The side wall of a headstock has a hand opening, through which a fitter reaches the leads of two welding-current brushes. Please design its cover.

The opening is 144 mm long and 64 high, with 12 mm corners, in a flat wall 10 mm thick. Four M5 threads surround it on a rectangle of 168 x 76 mm with the same centre. The cover has to keep out spatter and grinding dust, and comes off when the leads are inspected. It carries no load beyond a knock from a hand or tool. Indoor use, 150 a year.

With no load to carry, a flat sheet does the job. I take 1.9 mm DC01, cut by laser and painted. Steel stands up to spatter, and at this size the sheet is stiff enough between its screws without folded edges.

It measures 184 x 92 mm and overlaps the opening by 20 mm at the ends and 14 mm above and below. Sparks therefore have no straight way in, even without a gasket. The four 5.5 mm holes lie 8 mm from the edges, so an M5 head stays within the outline.

The corners have a 6 mm radius to spare the fitter's hands. The cover is symmetrical and can't be fitted the wrong way up.

CAD program (FreeCAD, mm):

```python
"""Brush cover."""

import FreeCAD as App
import Part
from FreeCAD import Vector

SHEET = 1.9
CLEARANCE = {3: 3.4, 4: 4.5, 5: 5.5, 6: 6.6, 8: 9, 10: 11, 12: 13.5, 16: 18}


def grid(wide, high):
    return [(-wide / 2, -high / 2), (wide / 2, -high / 2), (wide / 2, high / 2), (-wide / 2, high / 2)]


piece = Part.makeBox(184, 92, SHEET, Vector(-92, -46, 0))
corners = [e for e in piece.Edges if e.BoundBox.ZLength > SHEET / 2]
piece = piece.makeFillet(6, corners)

holes = [Part.makeCylinder(CLEARANCE[5] / 2, SHEET + 2, Vector(x, y, -1)) for x, y in grid(168, 76)]

result = piece.cut(holes)
Part.show(result)
```
